Needed: a seal between a motor's flat aluminium housing and a plastic cable cap, to IP65. Put the origin at the middle of the cap's front edge, y to the rear. The cap covers 34.4 mm by 33.5 mm. It stands on the metal with a rim 0.8 mm wide along front and sides, and holds a gap of 1 mm for the seal. Above the gap its wall is 2.6 mm thick, flush with the rim outside, and a boss 8 mm across stands round each screw. Two sleeves of 4 mm for the cap's screws stand at x = ±11.9, y = 19.5. The housing has an opening for the leads, 28 mm wide, from y = 24.5 to 31.7. An earth terminal with a washer 5.5 mm across sits at x = -10.3, y = 11.4 and must lie free on the metal. The yearly need is 30,000.

The gap is fixed at 1 mm by the cap's rim, so the seal must be soft enough to close it without lifting the cap. Closed-cell foam of 1.5 mm, squeezed by a third, does that, and a steel-rule die cuts it from sheet.

The outline stays 0.1 mm inside the rim and runs out to the cap's rear edge, where there is no rim. The band is about 3 mm wide all round. At the screws it passes inside the sleeves: each sleeve stands in a 4 mm notch open to the side, with 3 mm of foam round it. The gasket can thus be laid in flat, and the sleeves place it. The opening in the middle leaves the earth terminal clear.

The weak point is the width that is really squeezed, since the foam seals only where the cap's wall or a boss stands over metal. Along front and sides that is 1.7 mm: the wall's 2.6 mm less the rim and the 0.1 mm beside it. Round the sleeves it is 2 mm. At the rear the lead opening reaches under the band, and only 1.8 mm of foam lies on metal, with no rim to shield it. A wider band would not help, since it would hang further over the opening at the rear and lie unsqueezed inside the wall elsewhere. Dust and water-jet tests on a finished motor must show whether these widths are enough for IP65; if not, the cap needs a thicker wall at its foot, and cap and gasket must reach 0.8 mm further back, which puts 2.6 mm of foam on metal at the rear. The housing runs 1 mm past the cap, so there is room. The lead opening cannot end further forward instead, since the motor's phase cores pass close to its rear edge.

The model, in CadQuery:

```python
"""Power gasket."""

import cadquery as cq

FRAME = 60
HALF = FRAME / 2
GASKET_T = 1.5
GASKET_WEB = 3
RIM_W, RIM_PLAY = 0.8, 0.1  # the cap stands on the metal with a rim along its front and sides; the gasket lies inside it
LIMITER_D = 4
CAP_CORNER = 2
POWER = dict(front=27.5, seat=HALF, width=34.4, length=33.5, crown=(14.5, 14.8), dome=62, cable=7.8, cores=5.3, clamp_x=9, screw=(11.9, 19.5))
FEEDBACK = dict(front=72, seat=29.3, width=22.6, length=19, crown=(3.5, 15.5), dome=28, cable=6.4, cores=4.8, clamp_x=7.7, screw=(6, 13.7))
OUTLETS = {"power": POWER, "feedback": FEEDBACK}


def gasket(outlet):
    """The seal passes inside the two screws, whose notches are open to the rim."""
    o, web, edge = OUTLETS[outlet], GASKET_WEB + 0.05, RIM_W + RIM_PLAY
    (x, y), front = o["screw"], edge + web
    reach = o["length"] - web if outlet == "power" else y - 2
    screws = cq.Workplane("XY").pushPoints([(2 * x, y), (-2 * x, y)])
    window = (
        cq.Workplane("XY")
        .center(0, (front + reach) / 2)
        .rect(o["width"] - 2 * front, reach - front)
        .extrude(GASKET_T)
        .cut(screws.slot2D(2 * x + LIMITER_D + 2 * web, LIMITER_D + 2 * web).extrude(GASKET_T))
        .edges("|Z")
        .filter(lambda e: abs(e.Center().x) > x + 0.01 or e.Center().y > reach - 0.1)
        .fillet(0.6)
    )
    return (
        cq.Workplane("XY")
        .center(0, (o["length"] + edge) / 2)
        .rect(o["width"] - 2 * edge, o["length"] - edge)
        .extrude(GASKET_T)
        .edges("|Z")
        .fillet(CAP_CORNER - edge)
        .cut(window)
        .cut(screws.slot2D(2 * x + LIMITER_D, LIMITER_D).extrude(GASKET_T))
    )


outlet = "power"

result = gasket(outlet)
```
